A wheel's spur gears run in grease in an open-faced case, and this lid closes it. Measure from the wheel's axis; the pinion's axis is 145 mm away on a line that rises 6°. The case has M4 threads at (−63, ±63) mm and, along the rising line, at (72.5, ±72), (204, −59) and (177, 77) mm. Its outline has corners at (−52, ±84), (−84, ±52) and (4, −84) mm and, along the rising line, at (189, −84), (229, −44), (229, 35) and (180, 84) mm, all rounded to 12 mm. The wheel's gear, 150 mm over its teeth, is fitted through the lid. A rubber lip on the wheel then rubs on the lid's outer face at a radius of about 81 mm. A rubber cap for a 50 mm hole closes the pinion's end. The wheel turns 6 mm from the case's rim, and the floor is 100 mm below the axis. If the vehicle is dead, a hooked rod pulls here with 170 N to swivel the drive. Expect wet, salty spray; 480 a year.

The rubbing lip decides the material: its track must stay bare metal in salty spray, so the lid is stainless 304. It is laser-cut flat from 3 mm sheet and coated black, except on that track and on the joint face.

With 3 mm of thickness, 3 mm remain to the wheel. The screws are therefore countersunk, and their seats, 2.5 mm deep, just fit the sheet. The hole round the wheel's axis is 153 mm. The gear passes with 1.5 mm all round, and the lip's track still has metal out to 84 mm, where the lid ends 16 mm above the floor.

The lower corner at the pinion's end runs out past the case and carries a 10 mm eye for the hooked rod. So far out, the rod has a long lever about the swivel, and it can be hooked in from below. The eye's middle is 50 mm above the floor.

The model, in FreeCAD:

```python
"""Gear guard. The gear case's lid, bedded in flange sealant. The wheel gear goes in through it, and the hub's V-ring runs on a bare track of its face.
Its lower corner is a steering eye: a rod hooked in from below turns a dead drive."""

import FreeCAD as App
import Part
from FreeCAD import Vector
from math import cos, radians, sin, tan

MODULE = 2.5
PINION_TEETH = 58
GEAR_TEETH = 58
VEE_D = 150
CENTRES, CASE_RISE = MODULE * (PINION_TEETH + GEAR_TEETH) / 2, 6
MOTOR_X, MOTOR_UP = CENTRES * cos(radians(CASE_RISE)), CENTRES * sin(radians(CASE_RISE))
CASE_R = 84
CASE_CORNER = 12
GUARD_T = 3
CAP_D = 50
CASE_TAIL = [(-52, CASE_R), (-CASE_R, 52), (-CASE_R, -52), (-52, -CASE_R), (4, -CASE_R)]
CASE_NOSE = [(CENTRES + 44, -CASE_R), (CENTRES + CASE_R, -44), (CENTRES + CASE_R, 35), (CENTRES + 35, CASE_R)]
TAIL_SCREWS = [(-63, s * 63) for s in (-1, 1)]
LID_SCREWS = [(CENTRES / 2, -72), (CENTRES + 59, -59), (CENTRES + 32, 77), (CENTRES / 2, 72)]
EYE_D, EYE_AT, EYE_CORNER = 10, (CENTRES + 66, CASE_CORNER - CASE_R), (CENTRES + 76, -CASE_R)
CLEAR = {3: 3.4, 4: 4.5, 5: 5.5, 6: 6.6, 8: 9, 10: 11, 12: 13.5}


def spots(points, z=0):
    return [Vector(x, y, z) for x, y in points]


def risen(points):
    """Points of a gear case's nose, turned up about the axle."""
    turn = App.Rotation(Vector(0, 0, 1), CASE_RISE)
    return [tuple(turn.multVec(p))[:2] for p in spots(points)]


MOTOR_SEAT, GUARD_SCREWS = (MOTOR_X, MOTOR_UP), TAIL_SCREWS + risen(LID_SCREWS)


def outline(points, radius):
    """A polygon, its corners rounded."""
    corners = spots(points)
    arcs = []
    for i, corner in enumerate(corners):
        back = (corners[i - 1] - corner).normalize()
        ahead = (corners[(i + 1) % len(corners)] - corner).normalize()
        half = back.getAngle(ahead) / 2
        reach = radius / tan(half)
        middle = corner + (back + ahead).normalize() * (radius / sin(half) - radius)
        arcs.append((corner + back * reach, middle, corner + ahead * reach))
    edges = []
    for i, (start, middle, end) in enumerate(arcs):
        edges.append(Part.Arc(start, middle, end).toShape())
        edges.append(Part.LineSegment(end, arcs[(i + 1) % len(arcs)][0]).toShape())
    return Part.Face(Part.Wire(edges))


def drill(places, d, depth):
    return [Part.makeCylinder(d / 2, depth, p - Vector(0, 0, depth)) for p in places]


def countersink(places, d, depth):
    """The seat of an ISO 10642 screw."""
    heads = [Part.makeCone(d / 2, 1.12 * d, 0.62 * d, p - Vector(0, 0, 0.62 * d)) for p in places]
    return drill(places, CLEAR[d], depth) + heads


part = outline(CASE_TAIL + risen([EYE_CORNER, *CASE_NOSE[1:]]), CASE_CORNER).extrude(Vector(0, 0, GUARD_T))
holes = drill(spots(risen([EYE_AT]), GUARD_T), EYE_D, GUARD_T)
holes += drill(spots([(0, 0)], GUARD_T), VEE_D + 3, GUARD_T)
holes += drill(spots([MOTOR_SEAT], GUARD_T), CAP_D, GUARD_T)
holes += countersink(spots(GUARD_SCREWS, GUARD_T), 4, GUARD_T)

result = part.cut(holes).removeSplitter()
Part.show(result)
```
